- Closes the corner between a robot's formed plastic nose and its metal side skirt, and joins the two.
- Datum: x forward from the robot's middle, y outward, z from the road.
- Nose: 3 mm skin from x = 662, double curved. At z = 330 its outside is at y = 356 (x = 665) and 350 (x = 700). Beyond y = 284 it is cut away above z = 316, and this part carries its surface on upward.
- An M5 screw comes through the nose at x = 676, z = 205.
- Skirt: inner face at y = 354.1, ending at x = 661.5. M5 screw at x = 636, z = 190.
- A sensor arm starts at x = 712.5. Its steel bracket stands behind it from x = 706, out to y = 340, at z = 316 to 385. The deck is at z = 410.
- Knocks from knees and kerbs; rain.
- 10 a year. The skirt's screw is undone for service.

The outside continues a double-curved nose, and only ten are needed a year, so it is printed in PA12 and painted. A forming tool couldn't give the screw bosses.

Above the seam, at z = 317.5, the wall follows the nose's surface and is 6 mm thick, thinning to 3 mm from x = 700, which leaves about 3 mm to the arm's bracket. It ends 1 mm short of the sensor arm and 2 mm under the deck. Below the seam it steps inward and tucks behind the nose's skin with 0.18 mm left for cement, so the joint is lapped and not butted.

A thin wall can't hold an M5 thread that is undone for service. The lap therefore runs into a 40 mm high boss that also reaches behind the skirt. Two 6 mm holes, 12 mm deep, take threaded inserts for the nose's screw and the skirt's.

CAD program (build123d, mm):

```python
"""Mirrored nose side."""

import math
from functools import cache
from build123d import *

TRACK = 480  # middle plane to the middle of a tyre
SKIRT_T = 1.9
WALL = 3
BOND = 0.18
NOSE = (
    (625, 359, 126, 330, 620, 4, 6),
    (665, 356, 129, 330, 610, 4, 6),
    (700, 350, 133, 330, 590, 4, 6),
    (728, 339, 138, 325, 560, 4, 6),
    (748, 322, 144, 320, 515, 4.2, 6),
    (762, 302, 151, 310, 460, 4.6, 6),
    (773, 285, 159, 295, 400, 5, 6),
    (785, 273, 169, 280, 358, 5.6, 6.2),
    (800, 266, 181, 268, 336, 6.5, 6.8),
    (816, 261, 196, 260, 324, 7.5, 7.5),  # the nose's flat front
)
RING_POINTS = 64
NOSE_X = 662
NOSE_TOP = 408
TAIL_X = 712  # middle of the gap between this part and the sensor arm
CHIN_SCREW, SKIRT_STAY = (676, 205), (636, 190)  # x and z of the screws before and behind the seam of nose and skirt
CORNER_Z = 316
CHIN_SEAM = 1.5
CORNER_GAP = 0.5
SKIRT_Y = 356
SKIRT_KNEE = 172
LOW = (Align.CENTER, Align.CENTER, Align.MIN)
CORNER = (Align.MIN, Align.MIN, Align.MIN)
CUT = Mode.SUBTRACT
FAR = 2000


def block(x0, x1, y0, y1, z0, z1, mode=Mode.ADD):
    """A box between two faces on each axis."""
    with Locations((min(x0, x1), min(y0, y1), min(z0, z1))):
        return Box(abs(x1 - x0), abs(y1 - y0), abs(z1 - z0), align=CORNER, mode=mode)


def rod(d, z0, z1, mode=Mode.ADD):
    """A cylinder along z between two faces."""
    with Locations((0, 0, min(z0, z1))):
        return Cylinder(d / 2, abs(z1 - z0), align=LOW, mode=mode)


def facing(point, z, x=None):
    """A place at a point, with its z along a direction."""
    return (Plane(origin=point, x_dir=x, z_dir=z) if x else Plane(origin=point, z_dir=z)).location


def ring(x, half, low, mid, high, n_top, n_low, count=RING_POINTS):
    """Points round one row, from the middle of its underside."""
    points = []
    for k in range(count):
        across, up = math.sin(math.tau * k / count), -math.cos(math.tau * k / count)
        n, reach = (n_top, high - mid) if up >= 0 else (n_low, mid - low)
        r = (abs(across) ** n + abs(up) ** n) ** (-1 / n)
        points.append(Vector(x, half * r * across, mid + reach * r * up))
    return points


def closed_spline(points, joints=(11, 27, 37, 53)):
    """A smooth closed curve through the points of a ring, as two flanks, a roof and a floor."""
    at = lambda k: points[k % len(points)]
    way = lambda k: (at(k + 1) - at(k - 1)) * (2 / 3) - (at(k + 2) - at(k - 2)) / 12
    spans = zip(joints, (*joints[1:], joints[0] + len(points)))
    return Wire([Edge.make_spline([at(k) for k in range(a, b + 1)], [way(a), way(b)], parameters=list(range(b - a + 1)), scale=False) for a, b in spans])


@cache
def skin(rows, grow=0):
    """The solid lofted through rows, with its surface moved outward by grow."""
    rings, wires = [ring(*row) for row in rows], []
    for i, points in enumerate(rings):
        moved = []
        for k, point in enumerate(points):
            round_it = (points[(k + 1) % len(points)] - points[k - 1]).normalized()
            before, after = point - rings[max(i - 1, 0)][k], rings[min(i + 1, len(rows) - 1)][k] - point
            normal = round_it.cross(before * after.length**2 + after * before.length**2 if 0 < i < len(rows) - 1 else before + after).normalized()
            if i in (0, len(rows) - 1):  # the end rows stay flat
                step = grow * (i > 0)
                across = Vector(0, normal.Y, normal.Z)
                moved.append(point + Vector(step, 0, 0) + across * ((grow - step * normal.X) / across.length**2))
            else:
                moved.append(point + normal * grow)
        wires.append(closed_spline(moved))
    return Solid.make_loft(wires)


def shell(rows, inner, outer, room):
    """The wall between two offsets of a skin, as far as it lies in room."""
    return (skin(rows, outer) & room) - skin(rows, inner)


@cache
def on_side(rows, grow, x, z, side=-1):
    """A place on one side of a skin, with its z outward."""
    hits = skin(rows, grow).find_intersection_points(Axis((x, 0, z), (0, 1, 0)))
    return facing(*max(hits, key=lambda hit: side * hit[0].Y))


def room(x0, x1, y0, y1, z0, z1):
    return Solid.make_box(x1 - x0, y1 - y0, z1 - z0, Plane((x0, y0, z0)))


@cache
def make_nose_side():
    """Fills the nose's side above its seam, laps down inside it, and ends in a boss behind the skirt."""
    seam, lap, low = CORNER_Z + CHIN_SEAM, TAIL_X - 12, SKIRT_KNEE + 6
    with BuildPart() as filler:
        add(shell(NOSE, -2 * WALL, 0, room(NOSE_X, TAIL_X - CORNER_GAP, -TRACK, 0, low, NOSE_TOP)))
        add(skin(NOSE, -WALL) & room(lap, FAR, -TRACK, 0, 0, FAR), mode=CUT)
        block(SKIRT_STAY[0] - 12, lap - 10, SKIRT_T - SKIRT_Y, 30 - SKIRT_Y, low, low + 40)
        add(room(NOSE_X - CORNER_GAP, FAR, -TRACK, 0, 0, seam) - skin(NOSE, -WALL - BOND), mode=CUT)
        with Locations(on_side(NOSE, 0, *CHIN_SCREW) * Pos(0, 0, -WALL), facing((SKIRT_STAY[0], SKIRT_T - SKIRT_Y, SKIRT_STAY[1]), (0, -1, 0))):
            rod(6, 0, -12, CUT)  # for inserts M5
    return filler.part


result = mirror(make_nose_side(), Plane.XZ)
```
